This housing holds a vacuum pump's oil and joins pump, motor and feet. Datum: shaft axis at the rear face; x right, y up, z forward.

- Contents: 0.15 l mineral oil, up to 90 °C.
- Pump stack: 80 mm diameter, centred at x = 4, seated at z = 6.7. Its spigot, 29.96 × 3, lies on the shaft axis. Three M5 at radius 35 about x = 4, at 55°, 175° and 295°.
- Lip seal 15 × 30 × 7 behind the spigot.
- Front cover joint at z = 67.55: M5 on an 85 mm square.
- Motor carrier: bore 86, 11 deep; four M5 at radius 52, on the x and y axes. The motor adds 31 N, 130 mm behind.
- Top plate 44 × 44 at y = 56, centred at z = 43.5; M5 at 32 × 30. A filter 15 wide hangs through it.
- Foot rails 22 wide at x = ±44.5, y = −52; M5 at z = 21 and 45.
- 1,000 a year.

The case must be oil-tight, and several neighbours bolt to it. I cast it in A356 in a gravity die. A thousand a year repays that die, and the drum then needs machining only where something seats or passes through.

The drum is 59 mm in radius at the front with a 4.5 mm wall. Inside and outside both taper 1.5° towards the rear, so the wall stays even and the core draws out forwards. The rear wall is 5.5 mm, with a raised pad for the stack.

One 30 mm bore takes both the stack's spigot and the lip seal, which keeps the seal true to the shaft. It ends in a shoulder, and a 30° lead-in starts the seal. Bosses 10 mm long behind the wall give the stack's screws 11 mm of blind thread, so no oil leaks along them.

A milled register, 85.96 mm, centres the carrier. The top opening is 20 × 36 mm, and two ribs inside carry the top screws. The rim of the rear face and the outer edges of the top flat are broken by 0.3 mm.

The part in FreeCAD (millimetres):

```python
"""Oil case."""

import FreeCAD as App
import Part
from FreeCAD import Vector
from math import acos, atan2, cos, degrees, radians, sin, sqrt, tan


def polar(r, angle, x=0):
    return (x + r * cos(radians(angle)), r * sin(radians(angle)))


def corners(width, height):
    return [(i * width / 2, j * height / 2) for i, j in ((1, 1), (-1, 1), (-1, -1), (1, -1))]


DRUM_R, SQUARE, LUG_R, FOOT_R, BLEND_R = 59, 104, 9.5, 4, 8
COVER_SCREWS = corners(85, 85)
GASKET_GAP = 0.45
DRAFT = 1.5
EDGE_BREAK = 0.3  # on cut edges that a hand meets
COVER_T = 8
COVER_GAP = 0.3
DISC_D = 80
OFFSET = 4
END_T, LONG, MIDDLE_T, SHORT = 10, 20, 12, 9
TIE_R = 35
TIE_ANGLES = (55, 175, 295)
SEAL_D = 30
SEAL_W = 7
SPIGOT_L = 3
FRONT_Y = COVER_T + COVER_GAP + END_T  # rear faces, from the cover's lugs
LONG_Y = FRONT_Y + LONG
MIDDLE_Y = LONG_Y + MIDDLE_T
SHORT_Y = MIDDLE_Y + SHORT
PAD_Y = SHORT_Y + END_T
CASE_Y, LUG_END = 76, 63
CASE_L = CASE_Y - COVER_T - GASKET_GAP
ROOM_R, ROOM_TOP, BACK_T, PAD_H = 54.5, 51.5, 5.5, CASE_Y - PAD_Y
REGISTER_D, REGISTER_L, TIE_BOSS_L = 86, 4.5, 10
SEAL_FLOOR, SEAL_LEAD = PAD_H - SPIGOT_L - 0.3 - SEAL_W, 1  # shoulder and 30 degree lead-in for the lip seal
CASE_TIES = [polar(TIE_R, a, OFFSET) for a in TIE_ANGLES]
CARRIER_SCREWS = [polar(52, a) for a in (0, 90, 180, 270)]
TOP_FLAT = 56
TOP_Y = 32.5
TOP_W = 44
TOP_L = 44
TOP_PAD_W, TOP_PAD_L = TOP_W + 4, TOP_L + 4
TOP_SCREWS = corners(32, 30)
HATCH, HATCH_DEPTH = (20, 36, 3.5), 7
CASE_THREADS = {"cover": 14, "cartridge": 11, "carrier": 12, "top": 9, "feet": 11.5}  # depths of M5
RAIL_X = 44.5
RAIL_W = 22
FOOT_SCREW_Y = (31, 55)
STOCK = 1  # on the casting, for machining
SLOPE = tan(radians(DRAFT))


def holes(places, d, depth, direction):
    """Cylinders that go in from the places, to be cut away."""
    return [Part.makeCylinder(d / 2, depth, Vector(*place), direction) for place in places]


def outline(arcs, z, inset):
    """Arcs (x, y, radius, start, end) joined by lines; the clockwise ones are hollow."""
    spans = []
    for x, y, r, start, end in arcs:
        r += inset if end < start else -inset
        angles = [radians(a) for a in (start, (start + end) / 2, end)]
        spans.append([Vector(x + r * cos(a), y + r * sin(a), z) for a in angles])
    edges = []
    for i, span in enumerate(spans):
        last = spans[i - 1][2]
        if last.distanceToPoint(span[0]) > 0.001:
            edges.append(Part.LineSegment(last, span[0]).toShape())
        edges.append(Part.Arc(*span).toShape())
    return Part.Wire(edges)


def drum_outline(z, inset=0, foot_stock=0):
    half = SQUARE / 2
    foot = half + foot_stock
    lug, toe = half - LUG_R, half - FOOT_R
    arcs = []
    for turn, side, corner in (
        (0, half, (lug, lug, LUG_R)),
        (90, half, (-lug, lug, LUG_R)),
        (180, half, (-toe, FOOT_R - foot, FOOT_R)),
        (270, foot, (toe, FOOT_R - foot, FOOT_R)),
    ):
        a = degrees(acos((side + BLEND_R) / (DRUM_R + BLEND_R)))
        arcs += [
            (*polar(DRUM_R + BLEND_R, turn - a), BLEND_R, turn + 180, turn + 180 - a),
            (0, 0, DRUM_R, turn - a, turn + a),
            (*polar(DRUM_R + BLEND_R, turn + a), BLEND_R, turn + 180 + a, turn + 180),
            (*corner, turn, turn + 90),
        ]
    return outline(arcs, z, inset)


def room_outline(z, inset=0):
    """Oil room, with two ribs for the top screws."""
    r, rib_r = 1.8, 4.5
    rib_x, rib_y = TOP_SCREWS[0][0], ROOM_TOP - 4
    x_in, y_in = rib_x - rib_r - r, ROOM_TOP - r
    x_out = rib_x + rib_r + r
    y_out = sqrt((ROOM_R - r) ** 2 - x_out**2)
    a = degrees(atan2(y_out, x_out))
    arcs = [
        (0, 0, ROOM_R, 180 - a, 360 + a),
        (x_out, y_out, r, a, 180),
        (rib_x, rib_y, rib_r, 0, -180),
        (x_in, y_in, r, 0, 90),
        (-x_in, y_in, r, 90, 180),
        (-rib_x, rib_y, rib_r, 0, -180),
        (-x_out, y_out, r, 0, 180 - a),
    ]
    return outline(arcs, z, inset)


def top_pad_outline(z, inset=0):
    x = TOP_PAD_W / 2 - inset
    low, high = TOP_FLAT - 7.5 + inset, TOP_FLAT + 2.5 - inset
    return Part.makePolygon([Vector(*p, z) for p in ((-x, low), (x, low), (x, high), (-x, high), (-x, low))])


UP, DOWN = Vector(0, 0, 1), Vector(0, 0, -1)

# drum with lugs
lug_z = CASE_Y - LUG_END
lugs = Part.makeLoft(
    [drum_outline(lug_z, (CASE_L - lug_z) * SLOPE, 2.5 * STOCK), drum_outline(CASE_L, 0, 2.5 * STOCK)], True, True
)
lugs = lugs.makeFillet(
    1.5, [e for e in lugs.Edges if all(abs(v.Z - lug_z) < 0.01 for v in e.Vertexes)]
)
drum = Part.makeCone(DRUM_R - CASE_L * SLOPE, DRUM_R, CASE_L)
case = lugs.fuse(drum).removeSplitter()

# pad for the top plate
top_pad = Part.makeLoft(
    [top_pad_outline(CASE_L - TOP_PAD_L, TOP_PAD_L * SLOPE), top_pad_outline(CASE_L)], True, True
)
case = case.fuse(top_pad).removeSplitter()

# register for the carrier
register_l = REGISTER_L + STOCK
register = Part.makeCylinder(REGISTER_D / 2 - 0.02, register_l, Vector(0, 0, -register_l))
tie_bosses = [Part.makeCone(4.4, 4.8, TIE_BOSS_L, Vector(x, y, -TIE_BOSS_L)) for x, y in CASE_TIES]
case = case.fuse([register] + tie_bosses).removeSplitter()

# oil room
room_z = CASE_L + STOCK
room = Part.makeLoft([room_outline(BACK_T, (room_z - BACK_T) * SLOPE), room_outline(room_z)], True, True)
case = case.cut(room)

# pad for the cartridge
pad_centre = Vector(OFFSET, 0, BACK_T)
pad = Part.makeCone(DISC_D / 2 + 0.5, DISC_D / 2, PAD_H - BACK_T + STOCK, pad_centre)
case = case.fuse(pad).removeSplitter()
case = case.makeFillet(1.5, [e for e in case.Edges if e.CenterOfMass.distanceToPoint(pad_centre) < 0.01])

carrier_bosses = [Part.makeCone(5.2, 4.7, 12, Vector(x, y, BACK_T)) for x, y in CARRIER_SCREWS]
case = case.fuse(carrier_bosses).removeSplitter()
case = case.cut(
    Part.makeCone(SEAL_D / 2 - 3, SEAL_D / 2 - 2, PAD_H + REGISTER_L + 2 * STOCK, Vector(0, 0, -register_l))
)

# machined faces
top_z = CASE_Y - TOP_Y
case = case.cut(holes([(OFFSET, 0, PAD_H + 2)], DISC_D + 2, 2, DOWN))
case = case.cut(Part.makeBox(SQUARE, 5, SQUARE, Vector(-SQUARE / 2, TOP_FLAT, top_z - SQUARE / 2)))
case = case.cut(
    [
        Part.makeBox(RAIL_W + 2, 10, CASE_L, Vector(x - RAIL_W / 2 - 1, -SQUARE / 2 - 10, 0))
        for x in (-RAIL_X, RAIL_X)
    ]
)
case = case.removeSplitter()

top_sides = [
    e for e in case.Edges
    if all(abs(v.Y - TOP_FLAT) < 0.01 for v in e.Vertexes) and abs(e.CenterOfMass.x) > TOP_W / 2
]
case = case.makeChamfer(EDGE_BREAK, top_sides)
rear_rim = [
    e for e in case.Edges
    if abs(e.CenterOfMass.z) < 0.01
    and all(abs(v.Z) < 0.01 and v.Point.Length > REGISTER_D / 2 + 1 for v in e.Vertexes)
]
case = case.makeChamfer(EDGE_BREAK, rear_rim)

hatch_w, hatch_l, hatch_r = HATCH
hatch = Part.makeBox(
    hatch_w, HATCH_DEPTH, hatch_l, Vector(-hatch_w / 2, TOP_FLAT - HATCH_DEPTH, top_z - hatch_l / 2)
)
hatch = hatch.makeFillet(hatch_r, [e for e in hatch.Edges if abs(e.Length - HATCH_DEPTH) < 0.01])
case = case.cut(hatch)

case = case.cut(holes([(0, 0, PAD_H)], SEAL_D, PAD_H - SEAL_FLOOR, DOWN))
case = case.cut(
    Part.makeCone(
        SEAL_D / 2, SEAL_D / 2 + SEAL_LEAD * tan(radians(30)), SEAL_LEAD, Vector(0, 0, PAD_H - SEAL_LEAD)
    )
)

case_feet = [(side * RAIL_X, -SQUARE / 2, CASE_Y - y) for side in (-1, 1) for y in FOOT_SCREW_Y]
case = case.cut(
    holes([(x, y, CASE_L) for x, y in COVER_SCREWS], 5, CASE_THREADS["cover"], DOWN)
    + holes([(x, y, PAD_H) for x, y in CASE_TIES], 5, CASE_THREADS["cartridge"], DOWN)
    + holes([(x, y, 0) for x, y in CARRIER_SCREWS], 5, CASE_THREADS["carrier"], UP)
    + holes([(x, TOP_FLAT, top_z - y) for x, y in TOP_SCREWS], 5, CASE_THREADS["top"], Vector(0, -1, 0))
    + holes(case_feet, 5, CASE_THREADS["feet"], Vector(0, 1, 0))
)

result = case.removeSplitter()
Part.show(result)
```
